- For a robot joint: holds gear, motor and brake carrier, and joins the next link at a right angle. Datum: joint axis z; port axis x at z = 0.
- Gear: 79.99 mm across, seated at z = −25.5, open end at z = −54.5; twelve M3 × 25 screws on a 74 circle from 15°, reaching 7 past the seat.
- Shaft seal 26 × 4, from z = −29.5. Bearing 32 × 7 from z = −23.5, on a 1 mm wave spring.
- Stator: 60 across, bonded, z = −14 to 2; leads leave toward +x.
- Carrier: 61.02 pilot, pressed, z = 7 to 10; four M3 on a 72 circle at 45°; 3 mm dowel at 105°.
- Link: 76.96 spigot, port face x = 64; eight radial M4 countersunk screws at x = 59, from 22.5° off z; 3 mm dowel at x = 61, on the −z side; 84.6 neck 10.5 long.
- Cap: 88 across, on a plane through z = 30, rising 20° toward +x.
- Gear and shaft axes within 0.02. Hard stop 128 N m. Splashes. 4,000 a year.

Two cylinders cross here, with seats on three sides. At 4,000 a year a die pays, so the housing is die-cast in A380, machined from those three sides and painted. Only the eight holes for the link's screws come from elsewhere: they are drilled and countersunk radially, with the housing indexed round the port's axis.

A 4 mm bulkhead divides gear from motor. It is too thin for the gear's screws, whose threads run 8 mm deep, so twelve ribs stand behind it, one at each screw. They also tie the stator's sleeve to the barrel.

The cores draw out toward gear, cap and port with 1.5° of draft. The barrel's wall starts at 2.5 mm near the cap and thickens inward; round the gear it is 4 mm. Machined faces carry 0.6 mm of stock.

The 0.02 mm limit rules out a glued seat for gear, bearing or carrier. These get close machined bores, and only the stator has a bond gap. An 8 mm notch in the sleeve lets the motor's leads out toward the port. A 6 mm blend joins port and barrel.

CAD program (FreeCAD, mm):

```python
"""Large housing."""

import math
import FreeCAD as App
import Part
from FreeCAD import Vector

SHOULDER_OFFSET = 120
RUNNING_GAP = 0.5
COLLAR = 1
NECK_STEP = 1.7
LEAD_IN = 0.5
SCREW_SINK = 0.25
DOWEL_D = 3
DOWEL_SEAT = 3.5
SEAM_SLOT_PLAY = 0.03
SEAM_SLOT_DEPTH = 5
PORT_STEP = 0.25  # the side port is this much slimmer than the barrel
WALL = 2.5
BULKHEAD = 4
RIB = 5.5
CORE_DRAFT = 1.5
STOCK = 0.6
LEAD_NOTCH = 8
BOND_GAP = 0.05
CARRIER_PILOT, PILOT_STEP, PILOT_LEAD = 3, 0.5, 0.3
CARRIER_THREAD = 6.5
PITCH = {1.6: 0.35, 2: 0.4, 2.5: 0.45, 3: 0.5, 4: 0.7, 6: 1}
CLEARANCE = {1.6: 1.8, 2: 2.2, 2.5: 2.9, 3: 3.4, 4: 4.5, 6: 6.6}
Z = Vector(0, 0, 1)


def tan(angle):
    return math.tan(math.radians(angle))


def polar(radius, angle, z=0):
    return Vector(radius * math.cos(math.radians(angle)), radius * math.sin(math.radians(angle)), z)


class Large:
    """One size of joint. Its axis is z, with the output below; the side port looks along +x from the origin."""

    d, end, rim, slope, blend = 88, 54.5, 30, 20, 6
    neck, spigot, seam_screw, screws = 10.5, 77, 4, 8
    pitch_d, gear_d, gear_bolts, screw = 43, 80, 74, 3
    flange, spline_t, race_t, brim_t = 5, 6.5, 16, 3
    gear_screws, gear_screw_length = 12, 25
    stator_d, stack_z, stack, winding = 60, -14, 16, 4.5
    shaft, bearing_d, bearing_t, seal_t = 20, 32, 7, 4
    post_r = 36

    r = d / 2
    neck_r = r - NECK_STEP
    out = end + RUNNING_GAP + COLLAR
    spline_z = -out + flange
    race_z = spline_z + spline_t
    gear_z = race_z + race_t + brim_t
    spring_z = gear_z + 1
    boss_z = spring_z + bearing_t
    seal_boss = min(bearing_d / 2 + WALL, pitch_d / 2 - 1)
    stack_top = stack_z + stack
    seat_z = stack_top + winding + 3.5
    rear_bearing_z = seat_z - CARRIER_PILOT
    register_d, register_z = stator_d + 2 * PILOT_STEP, rear_bearing_z - 0.5
    seal_d = shaft + 6


LARGE_PORT = SHOULDER_OFFSET - Large.out
FLIP = App.Placement(Vector(), App.Rotation(Vector(1, 0, 0), 180))


def section(*points):
    """Half section of a round piece. A point is (r, z), (r, z, chamfer) or (r, z, 0, fillet)."""
    corners = [Vector(p[0], 0, p[1]) for p in points]
    edges, here = [], corners[0]
    for k in range(1, len(points)):
        corner, edge = corners[k], points[k][2:]
        back = (corners[k - 1] - corner).normalize()
        ahead = (corners[(k + 1) % len(corners)] - corner).normalize()
        start = end = corner
        curve = None
        if len(edge) == 1:
            start, end = corner + back * edge[0], corner + ahead * edge[0]
            curve = Part.LineSegment(start, end)
        elif edge:
            radius, half = edge[1], back.getAngle(ahead) / 2
            reach = radius / math.tan(half)
            start, end = corner + back * reach, corner + ahead * reach
            middle = corner + (back + ahead).normalize() * (radius / math.sin(half) - radius)
            curve = Part.Arc(start, middle, end)
        edges.append(Part.LineSegment(here, start).toShape())
        if curve:
            edges.append(curve.toShape())
        here = end
    edges.append(Part.LineSegment(here, corners[0]).toShape())
    return Part.Face(Part.Wire(edges))


def turned(*points):
    """The round piece of a half section."""
    return section(*points).revolve(Vector(), Z, 360)


def polygon(*points):
    return Part.Face(Part.makePolygon([*points, points[0]]))


def frame(origin, x_dir, z_dir):
    return App.Placement(origin, App.Rotation(x_dir, z_dir.cross(x_dir), z_dir, "ZXY"))


def placed(shape, places):
    return [shape.transformed(place.toMatrix()) for place in places]


def drill_depth(d, thread_depth):
    return thread_depth + 3 * PITCH[d]


def tapped(d, depth):
    """A blind tapped hole that runs down from z = 0."""
    core, floor = (d - PITCH[d]) / 2, -drill_depth(d, depth)
    return turned((0, 0), (d / 2, 0), (d / 2, -depth), (core, -depth), (core, floor), (0, floor - core * tan(20)))


def screw_angles(j):
    return [(k + 0.5) * 360 / j.screws for k in range(j.screws)]


def gear_angles(j):
    return [(k + 0.5) * 360 / j.gear_screws for k in range(j.gear_screws)]


def carrier_angles(j):
    a = max(angle for angle in gear_angles(j) if angle <= 45)
    return [a, 180 - a, 180 + a, 360 - a]


def carrier_dowel_angle(j):
    return min(angle for angle in gear_angles(j) if angle >= 90)


def around(radius, angles, z=0):
    return [App.Placement(polar(radius, a, z), App.Rotation()) for a in angles]


def radial(radius, angle, z):
    """A place on a round wall, with z pointing out of it."""
    return frame(polar(radius, angle, z), Z, polar(1, angle))


def seam_screws(j):
    """The screw heads of a seam. A seam's origin is the middle of the port's face, and its z points out of the port."""
    return [radial(j.neck_r - SCREW_SINK, a, 0.25 - j.neck / 2) for a in screw_angles(j)]


def side_seam(port):
    return frame(Vector(port, 0, 0), Z, Vector(1, 0, 0))


def countersinks(j, seam):
    head, hole = 1.12 * j.seam_screw, CLEARANCE[j.seam_screw] / 2
    sink = turned((0, 0.5), (head + 0.5, 0.5), (hole, hole - head), (hole, -5), (0, -5))
    return placed(sink, [seam * place for place in seam_screws(j)])


def dowel_slot(j):
    width = DOWEL_D + SEAM_SLOT_PLAY
    return Part.makeBox(2 * (j.r - j.spigot / 2), width, 2 * SEAM_SLOT_DEPTH, Vector(-j.r, -width / 2, -SEAM_SLOT_DEPTH))


def port_cut(j):
    """What the machine takes off a cast port: its face, neck, H7 bore and the dowel's slot."""
    bore = j.spigot / 2
    cut = turned((0, 3), (j.r + 4, 3), (j.r + 4, -j.neck), (j.neck_r, -j.neck), (j.neck_r, 0),
                 (bore, 0, LEAD_IN), (bore, -j.neck - 1), (0, -j.neck - 1))
    return cut.fuse(dowel_slot(j))


def gear_thread(j):
    return j.gear_screw_length - (j.race_t - 1 + j.brim_t) + 1


def housing_skin(j, port):
    """Barrel and side port, blended, with stock on both machined ends."""
    barrel = Part.makeCylinder(j.r, 4 * j.r, Vector(0, 0, -2 * j.r)).rotated(Vector(), Z, 180)
    skin = barrel.fuse(Part.makeCylinder(j.r - PORT_STEP, port + STOCK, Vector(), Vector(1, 0, 0)))
    skin = skin.makeFillet(j.blend, [e for e in skin.Edges if isinstance(e.Curve, Part.BSplineCurve)])
    # The cap's end slopes
    left, right, side, bottom = -j.r - 5, port + 5, j.r + 5, -j.end - STOCK
    keep = polygon(Vector(left, -side, bottom), Vector(right, -side, bottom),
                   Vector(right, -side, j.rim + right * tan(j.slope)), Vector(left, -side, j.rim + left * tan(j.slope)))
    return skin.common(keep.extrude(Vector(0, 2 * side, 0)))


def barrel_bore(j, z):
    return j.r - WALL - (j.r + 3 - z) * tan(CORE_DRAFT)


def motor_room(j):
    """The hollow behind the bulkhead, round the stator's sleeve and its ribs"""
    lean, floor, top = tan(CORE_DRAFT), j.gear_z + BULKHEAD, j.r + 6
    seat, shoulder, boss = j.seat_z + STOCK, j.stack_z + STOCK, j.boss_z
    sleeve, bore, bearing = j.stator_d / 2 + WALL, j.stator_d / 2 - 0.3, j.bearing_d / 2 - 0.4
    well = j.stator_d / 2 - 1.2
    room = turned((0, top), (barrel_bore(j, top), top), (barrel_bore(j, floor), floor),
                  (sleeve + (seat - floor) * lean, floor, 0, 1), (sleeve, seat), (bore, seat),
                  (bore - (seat - shoulder) * lean, shoulder), (well, shoulder), (well - (shoulder - floor) * lean, floor, 0, 0.8),
                  (bearing + 3.4, floor), (bearing + 2.4, boss), (bearing, boss),
                  (bearing - 0.3, j.spring_z + STOCK), (0, j.spring_z + STOCK))
    root = RIB / 2 + (seat - floor + 1) * lean
    ribs = []
    for angle in gear_angles(j):
        across = polar(1, angle + 90)
        rib = polygon(*[polar(sleeve - 1, angle, z) + across * y
                        for y, z in ((-root, floor - 1), (root, floor - 1), (RIB / 2, seat), (-RIB / 2, seat))])
        ribs.append(rib.extrude(polar(j.r - sleeve + 1, angle)))
    room = room.cut(ribs)
    # Notch for the motor's leads
    half, x = LEAD_NOTCH / 2, bore - 2
    notch = polygon(Vector(x, -half, j.stack_top), Vector(x, half, j.stack_top),
                    Vector(x, half + 0.5, seat + 1), Vector(x, -half - 0.5, seat + 1))
    return room.fuse(notch.extrude(Vector(WALL + 3.5, 0, 0)))


def gear_room(j):
    """The hollow in front of the bulkhead, round the lip seal's boss"""
    mouth, roof, boss = -j.end - STOCK, j.gear_z - STOCK, j.gear_z - j.seal_t - STOCK
    bore, seal = j.gear_d / 2 - 0.3, j.seal_d / 2
    return turned((0, mouth), (bore, mouth), (bore - (roof - mouth) * tan(CORE_DRAFT), roof, 0, 1),
                  (j.seal_boss + 0.7, roof, 0, 1), (j.seal_boss + 0.4, boss), (seal - 0.5, boss),
                  (seal - 0.8, j.spring_z + STOCK), (0, j.spring_z + STOCK))


def port_room(j, port):
    """The hollow of the side port, up to the motor room and the wall round the gear and its screws"""
    floor, top = j.gear_z + drill_depth(j.screw, gear_thread(j)) + 2, j.r + 6
    mouth, length = j.spigot / 2 - 0.3, port + STOCK
    room = Part.makeCone(mouth - length * tan(CORE_DRAFT), mouth, length, Vector(), Vector(1, 0, 0))
    return room.cut(turned((0, top), (-barrel_bore(j, top), top), (-barrel_bore(j, floor), floor),
                           (-j.r, floor - 1.5), (-j.r, -j.end), (0, -j.end)))


j = Large
port = LARGE_PORT

seal, stator, bearing = j.seal_d / 2, (j.stator_d + BOND_GAP) / 2, j.bearing_d / 2
boss = j.gear_z - j.seal_t
housing = housing_skin(j, port)
for room in (port_room(j, port), motor_room(j), gear_room(j)):
    housing = housing.cut(room)
# Output end: face, the gear's J6 seat and the lip seal's bore
housing = housing.cut(turned(
    (0, -j.end - 2), (j.r + 1, -j.end - 2), (j.r + 1, -j.end), (j.gear_d / 2, -j.end, LEAD_IN),
    (j.gear_d / 2, j.gear_z), (j.seal_boss, j.gear_z), (j.seal_boss, boss), (seal, boss, LEAD_IN),
    (seal, j.gear_z + 2), (0, j.gear_z + 2)))
# Cap end: the front bearing's J6 seat, the stator's bonding bore, and the carrier's H6 register and face
rim, boss_top, register = barrel_bore(j, j.seat_z) - 0.3, j.boss_z, j.register_d / 2
housing = housing.cut(turned(
    (0, j.spring_z), (bearing, j.spring_z), (bearing, boss_top - LEAD_IN), (bearing + 1, boss_top + LEAD_IN),
    (bearing + 1, j.stack_z), (stator, j.stack_z), (stator, j.register_z, PILOT_LEAD), (register, j.register_z),
    (register, j.seat_z, PILOT_LEAD), (rim, j.seat_z), (rim, j.seat_z + 2), (0, j.seat_z + 2)))
housing = housing.cut(placed(tapped(j.screw, gear_thread(j)),
                             [p * FLIP for p in around(j.gear_bolts / 2, gear_angles(j), j.gear_z)]))
housing = housing.cut(placed(tapped(j.screw, CARRIER_THREAD), around(j.post_r, carrier_angles(j), j.seat_z)))
housing = housing.cut(Part.makeCylinder(DOWEL_D / 2, DOWEL_SEAT, polar(j.post_r, carrier_dowel_angle(j), j.seat_z), -Z))
seam = side_seam(port)
housing = housing.cut(port_cut(j).transformed(seam.toMatrix()))
housing = housing.cut(countersinks(j, seam))

result = housing
Part.show(result)
```
